On a robot joint's motor shaft, a brake stack has to run 0.5 mm clear of the cast housing. This part holds it there and passes its clamping force on to a bearing.

It slides over a Ø25 journal. One side rests on the inner ring of a 25 x 37 x 7 mm bearing, whose inner ring is about Ø28.8. The other side carries a flat steel brake washer, 2 mm away. Around it is a Ø33 hole in the housing, which stands still while the shaft turns at 3,030 rpm.

A spring and nut press the stack down with 290 N, and that force must reach the inner ring only. The faces must be parallel, or the brake will wobble. Dry surroundings, 600 a year.

A plain ring does it: 25.1 mm bore, Ø28 outside, 2 mm long. The bore slips over the journal with 0.1 mm of play. The outside stays within the bearing's inner ring, so nothing touches the seal or the outer ring, and 2.5 mm of air remains to the housing.

The smaller contact is under the washer, where the chamfers leave about 88 mm², so 290 N presses with only 3.3 MPa. Plain C45 is enough, without hardening.

Length and parallel faces are what matter, since they set the brake's gap and its run-out. The ring is turned from tube with one face finished in the chuck, then parted off, and the parted face is ground to length. Both edges of the face under the washer have a 0.2 mm chamfer so that no burr holds it off. A stamped washer would come cheaper but would need both faces ground.

The model, in CadQuery:

```python
"""Medium shaft spacer."""

import cadquery as cq

BEARING_LIP = 1.5
BRAKE_LIFT = 0.5
SHAFT_SPACER_PLAY = 0.1  # on the diameter

journal = 25
rotor_bore = journal + 3
shaft_spacer = BEARING_LIP + BRAKE_LIFT

result = (
    cq.Workplane("XY")
    .circle(rotor_bore / 2)
    .circle((journal + SHAFT_SPACER_PLAY) / 2)
    .extrude(shaft_spacer)
    .faces(">Z")
    .edges()
    .chamfer(0.2)
)
```
